On the painted side of a control cabinet, three signal lamps and the socket for a hand-held pendant sit close to the rear edge. Operators plug the pendant in and out daily, so this spot needs a facing that does not chip. Take the lower of two M5 fixing points as the datum, seen from outside: the other fixing point is 61 above it. The M8 lamps are 22 to the right, at 22, 42 and 62 up, with bezels of 11. The M16 socket is 31 to the right at the same height, with a bezel of 22. The cabinet wall ends 13 to the left. Make 100 a year.

Paint would soon be worn through round the socket, so I face the wall with 1.5 mm stainless 304, laser-cut, tumbled and left bare. Straight from the laser the edges would be sharp, and they stand 1.5 proud of the wall where hands pass daily, so I have the plates tumbled before they are fitted, until every edge is rounded by at least 0.2 and no burr is left. The plate is 58 × 101 with corners of radius 4.

The left edge lies 8 from the fixing points, which covers a 9.5 mm screw head and stays 5 inside the wall's end. To the right and below, the socket's bezel keeps 8 mm of plate around it. The holes are 5.5 for the screws, 8.2 for the lamps and 16.2 for the socket, so each device drops through plate and wall and its own nut clamps the two together. Two screws are enough, since four devices hold the plate as well.

The model, in build123d:

```python
"""Service plate. Seen from outside, x points right and z up; the datum, the lower fixing point, is at x = -162, z = 19.
The back lies on y = 0, and the outer face on y = -1.5. Tumbling rounds all edges by at least 0.2, which isn't drawn."""

import math
from build123d import *

SHEET = 1.5
STRIP_X = -162
SERVICE_X, SERVICE_Z, SERVICE_SCREW_Z = (-170, -112), (822, 923), (841, 902)
STATUS_LAMPS, PENDANT_SOCKET = [(-140, z) for z in (863, 883, 903)], (-131, 841)
CUT = Mode.SUBTRACT
CLEAR = {3: 3.4, 4: 4.5, 5: 5.5, 6: 6.6, 8: 9, 10: 11, 12: 13.5, 16: 17.5}
SIDE = Plane.XZ


def sin(angle):
    return math.sin(math.radians(angle))


def cos(angle):
    return math.cos(math.radians(angle))


def outline(*points):
    """A face through corners (x, y), or (x, y, radius) where they are rounded."""
    spots, runs = [Vector(p[0], p[1]) for p in points], []
    for k, p in enumerate(points):
        here, back, on = spots[k], (spots[k - 1] - spots[k]).normalized(), (spots[(k + 1) % len(spots)] - spots[k]).normalized()
        if len(p) > 2 and p[2]:
            half = back.get_angle(on) / 2
            reach = p[2] * cos(half) / sin(half)
            runs.append((here + back * reach, here + (back + on).normalized() * (p[2] / sin(half) - p[2]), here + on * reach))
        else:
            runs.append((here,))
    return joined(runs)


def joined(runs):
    """A face from points and three-point arcs in turn, with lines between them."""
    edges = []
    for run, following in zip(runs, runs[1:] + runs[:1]):
        if len(run) == 3:
            edges.append(Edge.make_three_point_arc(*run))
        if (run[-1] - following[0]).length > 1e-6:
            edges.append(Edge.make_line(run[-1], following[0]))
    return Face(Wire(edges))


def oblong(x0, x1, y0, y1, radius=0):
    return outline((x0, y0, radius), (x1, y0, radius), (x1, y1, radius), (x0, y1, radius))


def pad(face, z0, z1, on=Plane.XY, mode=Mode.ADD):
    """Extrudes a face from z0 to z1 along the normal of the plane it is drawn on."""
    extrude(face.moved(on.offset(min(z0, z1)).location), amount=abs(z1 - z0), dir=on.z_dir, mode=mode)


def boss(diameter, z0, z1, points=((0, 0),), on=Plane.XY, mode=Mode.ADD):
    with Locations(*[on.location * Pos(u, v, (z0 + z1) / 2) for u, v in points]):
        Cylinder(diameter / 2, abs(z1 - z0), mode=mode)


def hole(diameter, z0, z1, points=((0, 0),), on=Plane.XY):
    boss(diameter, z0, z1, points, on, CUT)


SERVICE_SCREWS = [(STRIP_X, z) for z in SERVICE_SCREW_Z]


def above(points, z):
    return [(u, v - z) for u, v in points]


def service_holes(z0, z1, floor):
    hole(CLEAR[5], z0, z1, above(SERVICE_SCREWS, floor), SIDE)
    hole(8.2, z0, z1, above(STATUS_LAMPS, floor), SIDE)
    hole(16.2, z0, z1, above([PENDANT_SOCKET], floor), SIDE)


with BuildPart() as plate:
    pad(oblong(*SERVICE_X, 0, SERVICE_Z[1] - SERVICE_Z[0], 4), 0, SHEET, SIDE)
    service_holes(0, SHEET, SERVICE_Z[0])

result = plate.part
```
